Inside the mouth of a telescopic boom, a plastic slide pad lies on each of the four faces. Each pad needs something that keeps it in place as the inner tube drags it to and fro.

- Pad: 55 mm along the boom, 80 across, 3.8 thick, corners rounded to 4 mm. It lies loose on shims, normally 1 mm and at most 2, and must lift out for new shims.
- Its middle is 57.5 mm behind the mouth.
- The outer tube is flat inside over a width of 100 mm; wall and collar together are 9 mm thick.
- The sliding tube runs 5 mm from that face and must touch only the pad.
- Drag: up to 3.6 kN, either way.
- Hands reach the mouth and the boom's outside, nothing further in.
- Grit and damp.

We need 600 a year.

There are only 5 mm between the tubes, so the part must be thin and take the drag on edge. I use a 3 mm S355 frame with a window round the pad. It leaves 2 mm to the sliding tube, while pad and shim stand 4.8 mm high.

The window is 55.4 × 80.4 mm, 0.4 over the pad, so the pad drops in and lifts out. With 1 mm of shim, 2 mm of the pad's edge bears on the frame, over the 72 mm between its rounded corners: 3.6 kN over 72 × 2 mm is 25 MPa. With 2 mm of shim it is 50 MPa, which acetal still stands, but with little to spare.

The rim behind the window is 20 mm wide, because it spans 80.4 mm and takes the whole 3.6 kN when the tube slides in. At 7.8 mm, the width of the window's sides, it would be bent with 24 N m even if its ends were held fast. That is 790 MPa, over twice what S355 stands. At 20 mm it bears 200 MPa even with its ends free.

Screws can only come from outside, so the frame is its own nut. Three M6 threads, 38 mm apart, lie in a wider bar on the mouth's side, 22 mm behind the mouth. A 12 mm screw passes the 9 mm of wall and ends flush in the frame, clear of the sliding tube.

The outline is 103 × 96 mm; its 96 mm lie inside the 100 mm flat. It is laser cut, then drilled, tapped and zinc plated.

The model, in FreeCAD:

```python
"""Outer frame. Its origin is the middle screw, 22 mm behind the mouth; +x points out of the mouth, +z to the outer tube's wall."""

import FreeCAD as App
import Part
from FreeCAD import Vector

PAD_LENGTH = 55
PAD_CORNER = 4
WIDE_PAD = 80
PAD_IN = 22
OUTER_PITCH = 38
FRAME_T, FRAME_RIM, FRAME_PLAY = 3, 8, 0.4  # three screws clamp this steel frame, whose window takes the pad's drag
REAR_RIM = 20  # behind the window, where the drag bends it as the tube slides in


def rounded_plate(x0, x1, half):
    """A plate from x0 to x1 and from -half to half in y, with rounded corners."""
    plate = Part.makeBox(x1 - x0, 2 * half, FRAME_T, Vector(x0, -half, 0))
    return plate.makeFillet(PAD_CORNER, [e for e in plate.Edges if e.BoundBox.ZLength > FRAME_T / 2])


WINDOW_IN = FRAME_RIM + PAD_LENGTH / 2  # from the screws to the pad's middle
width = WIDE_PAD
screw = 6
pitch = OUTER_PITCH

half, front, rear = width / 2 + FRAME_RIM, PAD_IN - 2, -WINDOW_IN - (PAD_LENGTH + FRAME_PLAY) / 2 - REAR_RIM
window_half = (PAD_LENGTH + FRAME_PLAY) / 2
frame = rounded_plate(rear, front, half)
window = rounded_plate(-WINDOW_IN - window_half, -WINDOW_IN + window_half, (width + FRAME_PLAY) / 2)
holes = [Part.makeCylinder(screw / 2, FRAME_T, Vector(0, k * pitch, 0)) for k in (-1, 0, 1)]

result = frame.cut([window] + holes)
Part.show(result)
```
